This is the lower housing of a drone's plug-in battery, almost 13 kg complete. Measure from its middle, at the height where it rests on the frame. The frame offers two pads, 127 to 137 mm out on each side and from 36 in front to 2 behind. Below them the pack hangs in a bay 117 mm long fore and aft, from 61 in front to 56 behind, and 223 wide between the frame's rails. Inside stand fourteen pouch cells, 202 wide, 243 high and 81 thick together, which swell by 8%. Each end wall needs an opening, 74 × 172 and centred 105 down, for a finned heat sink glued on from within. The plug's blades enter from below through a slot, 78 × 12, centred 71 behind. A lid is welded on top, 3 above the pads; it carries a vent that bursts when a cell gives off gas. Allow for 2 g, rain, pesticide and a cell fire starting inside; 40,000 a year to begin with.

A deep box with a flange, sealed by welding, is a moulding. Cells can burn, so the material is the flame-retardant grade of PC-ABS. It doesn't feed a fire, but it can't hold one in: a burning cell melts through 3 mm of it, and the gas is left to the vent in the lid. So the case as drawn misses that need. Half a millimetre of mica must line the two long walls and the floor, to keep the flame off the plastic; at the ends the aluminium heat sinks cover most of the wall. Before the pack is sold, a cell set alight in a finished one must show that the lining holds and that the vent passes the gas before the box bursts.

Pesticide is the open point. Solvents in some of them crack PC-ABS that is under lasting strain, and the foam pads press on these walls for good. Before the mould is cut, bent strips of the grade must stand in the liquids to be sprayed; if they craze, case and lid both change to a flame-retardant PC-PBT that passes.

The box is 220 × 106 mm at the top, with 3 mm walls, and goes 215 mm down into the bay. It leans only 0.7 degrees, because draft costs room at the bottom. There it is still about 95 mm inside, so 81 mm of cells keep nearly 7 mm on each side for the mica and foam pads, and the swelling has somewhere to go.

The flange spreads into two ears that reach 146 mm out, over the frame's pads, so the pack hangs from its top and finds its own height. Toward the tail it runs on to 87 mm and holds the plug's slot. A low lip inside the rim places the lid for welding.

The box draws upward; the two heat-sink windows lie across that, and each takes a slide.

The model, in CadQuery:

```python
"""Battery case. x and y run from the battery's middle, y toward the tail; z is the height in the drone, where the frame's pads lie at 625."""

from math import cos, radians, tan
import cadquery as cq

LEFT = 1
RIGHT = -1
SIDES = (LEFT, RIGHT)
WALL = 2.5  # the lid's wall; the lip stands just inside it


def tangent(angle):
    return tan(radians(angle))


def oblong(x0, x1, y0, y1):
    return [(x0, y0), (x1, y0), (x1, y1), (x0, y1)]


def both_sides(half):
    """An outline from its +x half."""
    return [*half, *((-x, y) for x, y in reversed(half))]


def outline(corners, r, inset=0, z=0):
    """A closed wire through counterclockwise corners (x, y), rounded to r and moved in by inset."""
    spots = [cq.Vector(x, y, z) for x, y in corners]
    rounds = []
    for k, spot in enumerate(spots):
        a = (spot - spots[k - 1]).normalized()
        b = (spots[(k + 1) % len(spots)] - spot).normalized()
        convex = 1 if a.cross(b).z > 0 else -1
        half = a.getAngle(b) / 2
        toward_centre = (b - a).normalized()
        tip = spot + toward_centre * (convex * inset / cos(half))
        radius = r - convex * inset
        rounds.append((
            tip - a * (radius * tan(half)),
            tip + toward_centre * (radius / cos(half) - radius),
            tip + b * (radius * tan(half)),
        ))
    edges = []
    for (start, middle, end), following in zip(rounds, rounds[1:] + rounds[:1]):
        edges.append(cq.Edge.makeThreePointArc(start, middle, end))
        edges.append(cq.Edge.makeLine(end, following[0]))
    return cq.Wire.assembleEdges(edges)


def prism(corners, z0, z1, draft, r, inset=0):
    """The outline at z0, drawn to z1 and narrowing by draft."""
    near = outline(corners, r, inset, z0)
    far = outline(corners, r, inset + abs(z1 - z0) * tangent(draft), z1)
    return cq.Workplane(obj=cq.Solid.makeLoft([near, far], True))


PLUG_Y = 306
BATTERY_SEAT = 625
BATTERY_Y = 235
BATTERY_LOW = 410
BATTERY_BOX = oblong(-110, 110, -53, 53)
BATTERY_JOINT = BATTERY_SEAT + 3  # where the lid is welded on
HEAD_BACK = 87
BATTERY_HEAD = both_sides([(112, -55), (112, -36), (146, -30), (146, 8), (112, 14), (112, 54), (73, 54), (72, HEAD_BACK)])
CASE_DRAFT = 0.7
CASE_WALL = 3
CELL_FLOOR = BATTERY_LOW + CASE_WALL
SINK_Z = 520
SINK_WINDOW = (37, 86)
SOCKET_SLOT = (78, 12)


def case_inside(half, z):
    """How far a wall's inner face is from the middle at that height."""
    return half - CASE_WALL - (BATTERY_JOINT - z) * tangent(CASE_DRAFT)


def sink_at(side):
    """On the inside of an end wall: y up, z out."""
    return cq.Plane(
        origin=(side * case_inside(BATTERY_BOX[1][0], SINK_Z), 0, SINK_Z),
        xDir=(0, side, 0),
        normal=(side, 0, -tangent(CASE_DRAFT)),
    )


def sink_window(side):
    x, y = SINK_WINDOW
    window = prism(oblong(-x, x, -y, y), 0, 70, -3, r=3)
    return cq.Workplane(obj=window.val().moved(sink_at(side).location))


head = prism(BATTERY_HEAD, BATTERY_JOINT, BATTERY_SEAT, 2, r=4)
box = prism(BATTERY_BOX, BATTERY_SEAT + 1, BATTERY_LOW, CASE_DRAFT, r=8).faces("<Z").edges().fillet(5)
under_head = cq.selectors.BoxSelector(
    (-111, -53.5, BATTERY_SEAT - 0.1), (111, 53.5, BATTERY_SEAT + 0.1), boundingbox=True
)
case = head.union(box).edges(under_head).fillet(0.8)  # the head overhangs by 1 at the least

cells = (
    prism(BATTERY_BOX, BATTERY_JOINT, CELL_FLOOR, CASE_DRAFT, r=8, inset=CASE_WALL)
    .faces("<Z").edges().fillet(1)
)
case = case.cut(cells)

# locates the lid
lip = prism(BATTERY_HEAD, BATTERY_JOINT, BATTERY_JOINT + 2, 2, 5, WALL + 0.2).cut(
    prism(BATTERY_HEAD, BATTERY_JOINT, BATTERY_JOINT + 2, -2, 5, WALL + 1.4)
)
case = case.union(lip)

socket_slot = (
    cq.Workplane("XY", origin=(0, PLUG_Y - BATTERY_Y, BATTERY_SEAT))
    .rect(*SOCKET_SLOT)
    .extrude(BATTERY_JOINT - BATTERY_SEAT)
    .edges("|Z").fillet(2)
)
case = case.cut(socket_slot)

for side in SIDES:
    case = case.cut(sink_window(side))

result = case
```
